Above the camera in a tilting cradle, a level part spaces two side plates exactly 26 mm apart and carries the tilt servo's bracket. Measured from its middle, x lengthwise and y across, each side plate has slots of 3.0 × 2.6 mm at x = ±4.6 and a 2.2 mm hole for an M2 screw at x = 0. The bracket hangs below, is never removed, and has two tabs of 2.8 × 2.4 mm at x = ±4.6, y = 3.2. It brings the servo's stall torque, 0.15 N m, which acts in the upright lengthwise plane. The side plates must come off for repair, and the aeroplane's motor shakes the whole cradle. The maker builds 300 cradles a year.

Stall torque reaches this plate through tabs only 9.2 mm apart, so each pulls or pushes with 0.15/0.0092 = 16 N. Over a tab's 2.8 × 2.4 mm section that is 2.4 MPa, which ABS carries; solvent cement holds the tabs in their slots.

The plate is laser cut from 2.4 mm sheet. Its 26 mm width sets the gap between the side plates directly, shoulder to shoulder.

The side joints must open again. Each has two 2.8 mm tabs and a T-slot for an M2 lock nut, since a thread in the sheet's edge would leave walls of 0.2 mm. The nylon-ring nut holds against vibration.

The bracket's slots sit off-centre, so the T-slot on that side matters most. It ends at y = 6.7 and the slots at y = 4.5, which leaves 3 mm of sheet from corner to corner. A length of 15.2 mm gives 1.6 mm beyond the outer tabs.

The part in build123d (millimetres):

```python
"""Cradle top plate."""

from build123d import *

SHEET = 2.4  # 3/32 inch haircell ABS
PLAY = 0.2  # of a tab in its slot
TAB = 2.8
TAB_PITCH = 9.2
TAB_LEAD = 0.3  # chamfer on a tab's tip
M2_PITCH = 0.4
M2_CLEAR = 2.2
FRAME_SCREW = 8  # length
NUT_FLATS = 4
LOCK_NUT_HEIGHT = 2.8  # M2 nylon-insert nut of the DIN 985 pattern
NUT_SEAT = FRAME_SCREW - SHEET - LOCK_NUT_HEIGHT - 2 * M2_PITCH  # from the plate's edge to the nut, so that two threads pass its ring
NUT_SLOT = NUT_FLATS - 0.1  # the nut is pushed in corner first, and the slot holds it by its flats
CRADLE_HALF = 13  # takes a 26 mm FPV camera
TOP_LENGTH = 15.2
TILT_EARS_Y = 4.4  # underside of the tilt servo's ears
HANGER_Y = TILT_EARS_Y - SHEET


def rounded(corners):
    """A polygon through (x, y, radius) corners."""
    with BuildSketch() as shape:
        points = [c[:2] for c in corners]
        turning = sum(a[0] * b[1] - a[1] * b[0] for a, b in zip(points, points[1:] + points[:1]))
        Polygon(*(points if turning > 0 else points[::-1]), align=None)
        for x, y, radius in corners:
            if radius:
                fillet(shape.vertices().sort_by_distance((x, y, 0))[0], radius)
    return shape.sketch


def panel(x0, x1, y0, y1):
    return rounded([(x0, y0, 0), (x1, y0, 0), (x1, y1, 0), (x0, y1, 0)])


def tab(width):
    """A tab that stands on y = 0, with a lead-in at its tip."""
    with BuildSketch() as shape:
        Rectangle(width, SHEET, align=(Align.CENTER, Align.MIN))
        chamfer(shape.vertices().group_by(Axis.Y)[-1], TAB_LEAD)
    return shape.sketch


def slot(width, plies=1):
    """The slot for a tab of that width, along x."""
    with BuildSketch() as shape:
        Rectangle(width + PLAY, plies * SHEET + PLAY)
    return shape.sketch


def t_slot():
    """The room for a frame screw and its lock nut, below an edge on y = 0."""
    with BuildSketch() as shape:
        Rectangle(M2_CLEAR, FRAME_SCREW - SHEET + 0.7, align=(Align.CENTER, Align.MAX))
        with Locations((0, -NUT_SEAT)):
            Rectangle(NUT_SLOT, LOCK_NUT_HEIGHT + 0.25, align=(Align.CENTER, Align.MAX))
    return shape.sketch


def cross_plate(x0, x1, half, screws):
    """A plate between two side plates at y = -half and half, with two tabs and a T-slot at each screw."""
    edges = [Location((x, side * half), 90 - 90 * side) for x in screws for side in (-1, 1)]
    with BuildSketch() as shape:
        add(panel(x0, x1, -half, half))
        with Locations(*edges):
            with GridLocations(TAB_PITCH, 0, 2, 1):
                add(tab(TAB))
            add(t_slot(), mode=Mode.SUBTRACT)
    return shape.sketch


with BuildPart() as part:
    with BuildSketch():
        add(cross_plate(-TOP_LENGTH / 2, TOP_LENGTH / 2, CRADLE_HALF, [0]))
        with Locations((0, HANGER_Y + SHEET / 2)), GridLocations(TAB_PITCH, 0, 2, 1):
            add(slot(TAB), mode=Mode.SUBTRACT)
    extrude(amount=SHEET)

result = part.part
```
